Design the upright output shaft of an electric gripper, 400 a year, which drives two opposed racks at up to 318 rpm. With z in mm up from the lower bearing's underside, the racks (module 0.5, 20 degrees, pitch lines 12 apart) lie at z=-20.5 to -9.5, and sheet keepers come within 4.6 of the axis up to z=-17.9; above follow a 688 bearing at 0 to 5, a 0.5 shim, a wheel hub at 5.5 to 11.5 with an 8.04 bore and a 2 mm key, a 695 bearing at 13.6 to 17.6, and a small gear of 4 bore at 19 to 22. The shaft is lowered in from above through a 14 mm hole under the lower bearing, and carries 0.83 N m at peak, or 147 N sideways when only one jaw touches.

Pitch lines 12 mm apart at module 0.5 mean 24 teeth and a 13 mm tip circle, which passes the 14 mm hole. The pinion is cut in one piece with the shaft. It is 8.2 mm wide and starts 0.8 mm above the keepers.

The neck above it is 10 mm, less than the 10.75 mm root circle, so the hob runs out freely, and its end is the shoulder for the lower bearing. From there the seats step down to 8, 5 and 4 mm, so every part goes on from the top. A groove of 6 mm diameter takes a clip over the wheel's hub.

The pinion hangs below its bearings. With one jaw touching, 147 N x 15.8 mm bends the 8 mm seat to about 46 MPa, which is low. Wear of the small teeth matters more, so I use 16MnCr5: turned, hobbed, case-hardened, and its seats ground in one holding to keep them concentric.

The model, in build123d:

```python
"""Pinion shaft, upright on z = 0 at the pinion's lower end, 17.1 below the lower bearing's underside.

The heights among the constants count from the gripper's finger faces, 46.5 below that underside.
"""

import math
from build123d import *

LEAD_IN = 0.3  # at the mouths of seats and the ends of shafts
MODULE, PRESSURE_ANGLE, BACKLASH = 0.5, 20, 0.04
PINION_Z = 24
BEARINGS = {"688": (8, 16, 5), "695": (5, 13, 4), "684": (4, 9, 4)}  # bore, outside, width
DECK = 51.5
JOURNAL_Z = 60.1
PINION_LOW, PINION_W, PINION_LEAD, NECK_D, TIP_D = 29.4, 8.2, 0.5, 10, 4
PRESS = 0.02
JOURNALS = {name: size[0] + 0.004 for name, size in BEARINGS.items()}  # k5
SHIM_T = 0.5
KEY_W = 2
KEY_L = 6
KEY_DEPTH = 1.2
GROOVE_WS, CLIP_PLAY = {6: 0.8, 3.2: 0.8}, 0.1  # the clips' grooves
ENCODER_LOW = 65.5
ENCODER_W = 3
WHEEL_SEAT = DECK + SHIM_T
WHEEL_GROOVE = WHEEL_SEAT + KEY_L + CLIP_PLAY
LOWER_BEARING_Z = DECK - BEARINGS["688"][2]


def end(x):
    """A face that looks to +x, with y and z as its axes."""
    return Plane.YZ.offset(x)


def tip_d(teeth):
    return MODULE * (teeth + 2)


def tooth_gaps(teeth):
    """All that the hob takes from a blank: involute gaps, with a tooth on +x."""
    pitch = MODULE * teeth / 2
    base, root, out = pitch * math.cos(math.radians(PRESSURE_ANGLE)), pitch - 1.25 * MODULE, pitch + 1.3 * MODULE

    def involute(r):
        angle = math.acos(min(base / r, 1))
        return math.tan(angle) - angle

    def flank(r, side):
        angle = (math.pi + side * (math.pi / 2 + BACKLASH / MODULE)) / teeth + side * (involute(r) - involute(pitch))
        return (r * math.cos(angle), r * math.sin(angle))

    start = max(base, root)
    with BuildSketch() as gap:
        with BuildLine():
            for side in (-1, 1):
                ThreePointArc(flank(start, side), flank(pitch, side), flank(out, side))
                if start > root:
                    Line(flank(root, side), flank(start, side))
            Line(flank(root, -1), flank(root, 1))
            Line(flank(out, -1), flank(out, 1))
        make_face()
    with BuildSketch() as gaps:
        with PolarLocations(0, teeth):
            add(gap.sketch)
    return gaps.sketch


def section(points):
    """Half of a turned piece, from its (radius, z) corners."""
    with BuildSketch(Plane.XZ) as sketch:
        with BuildLine():
            Polyline(*points, close=True)
        make_face()
    return sketch.sketch


def stepped(steps):
    """The (radius, z) outline of a shaft from its (diameter, to z, chamfer below, chamfer above) steps."""
    points, z = [(0, 0)], 0
    for d, to, low, high in steps:
        points += [(d / 2 - low, z), (d / 2, z + low)] if low else [(d / 2, z)]
        points += [(d / 2, to - high), (d / 2 - high, to)] if high else [(d / 2, to)]
        z = to
    return [*points, (0, z)]


def pinion_shaft_outline():
    groove, z = WHEEL_GROOVE, PINION_LOW
    seat_d, upper_d = JOURNALS["688"], JOURNALS["695"]
    return stepped([(tip_d(PINION_Z), PINION_W, PINION_LEAD, 0), (NECK_D, LOWER_BEARING_Z - z, 0, 0), (seat_d, groove - z, 0, 0),
                    (6, groove + GROOVE_WS[6] - z, 0, 0), (seat_d, JOURNAL_Z - z, 0, LEAD_IN), (upper_d, ENCODER_LOW - z, 0, LEAD_IN / 2),
                    (TIP_D + PRESS, ENCODER_LOW + ENCODER_W + LEAD_IN - z, 0, LEAD_IN)])


with BuildPart() as part:
    revolve(section(pinion_shaft_outline()), Axis.Z)
    extrude(tooth_gaps(PINION_Z), amount=PINION_W, dir=(0, 0, 1), mode=Mode.SUBTRACT)
    with BuildSketch(end(BEARINGS["688"][0] / 2 - KEY_DEPTH)):
        with Locations((0, WHEEL_SEAT + KEY_L / 2 - PINION_LOW)):
            SlotOverall(KEY_L, KEY_W, rotation=90)
    extrude(amount=KEY_W, mode=Mode.SUBTRACT)

result = part.part
```
